Each side frame of a delivery robot stands on a rail that screws down onto the body's top plate. One drawing should serve left and right.

Measure y rearward from the robot's centre and z up from the top plate, in mm.
- Front: welded to a bow 30 deep and 20 wide that leans back 12 degrees. Its rear face meets the plate at y −200.7.
- Rear: welded to an upright leg, 20 wide, whose front face is at y 208.
- Three countersunk M6 × 40 screws go down at y −130, 18 and 166. Each passes through a steel bush, 16 diameter and 30 long, that takes the clamping force and is welded in flush at both ends.

The frame brings up to 280 N from its trays, plus bumps from people and chairs. White powder coat follows welding; spills get wiped off the top. We need 600 a year.

Rail, bow and leg should look like one frame, so I use rectangular tube 20 wide and 30 high with a 1.5 mm wall, in S235 for welding. It is sawn to length and drilled; nothing needs bending.

The front end is sawn at 12 degrees to lie against the leaning bow: the underside is 408.7 mm long and the top 6.4 mm shorter. The rear end is square.

Three 16 mm holes go through top and bottom for the bushes. At 30 mm high the tube matches their length, so both ends can be welded and ground flush. Without them the M6 screws would squeeze the thin walls together.

With both ends and all bushes welded, the tube is closed. A 3 mm hole in the underside at y 90 lets hot air out during welding, and the top plate hides it. All holes lie on the centre line, so the rail fits either side.

The part in build123d (millimetres):

```python
"""Side rail."""

import math
from build123d import *

TUBE_W, TUBE_T, TUBE_WALL = 30, 20, 1.5
FRAME_REAR = 238
LEG_FRONT = FRAME_REAR - TUBE_W
BOW_FOOT = -216
BOW_LEAN = 12
RAIL_BOLTS = (-130, 18, 166)  # countersunk in the rail's top
RAIL_BUSH = 16
RAIL_VENT = (90, 3)


def rounded(points, radii=0):
    """A polygon with one corner radius, or one for each corner."""
    radii = radii if isinstance(radii, list) else [radii] * len(points)
    if sum(a[0] * b[1] - a[1] * b[0] for a, b in zip(points, points[1:] + points[:1])) < 0:
        points, radii = points[::-1], radii[::-1]
    with BuildSketch() as outline:
        Polygon(*points, align=None)
        for point, radius in zip(points, radii):
            if radius:
                fillet(outline.vertices().sort_by_distance(point)[0], radius)
    return outline.sketch


def tube_section(width, depth):
    with BuildSketch() as section:
        RectangleRounded(width, depth, TUBE_WALL)
        Rectangle(width - 2 * TUBE_WALL, depth - 2 * TUBE_WALL, mode=Mode.SUBTRACT)
    return section.sketch


RAIL_FRONT = BOW_FOOT + TUBE_W / 2 / math.cos(math.radians(BOW_LEAN))

slant = TUBE_W * math.tan(math.radians(BOW_LEAN))
with BuildPart() as tube:
    extrude(Plane((0, LEG_FRONT, TUBE_W / 2), x_dir=(1, 0, 0), z_dir=(0, -1, 0)) * tube_section(TUBE_T, TUBE_W), LEG_FRONT - RAIL_FRONT)
    extrude(Plane.YZ * rounded([(RAIL_FRONT, 0), (RAIL_FRONT + slant, TUBE_W), (RAIL_FRONT, TUBE_W)]), TUBE_T, both=True, mode=Mode.SUBTRACT)
    with Locations(*[(0, y) for y in RAIL_BOLTS]):
        Hole(RAIL_BUSH / 2)
    with Locations((0, RAIL_VENT[0])):
        Cylinder(RAIL_VENT[1] / 2, TUBE_W, mode=Mode.SUBTRACT)

result = tube.part
```
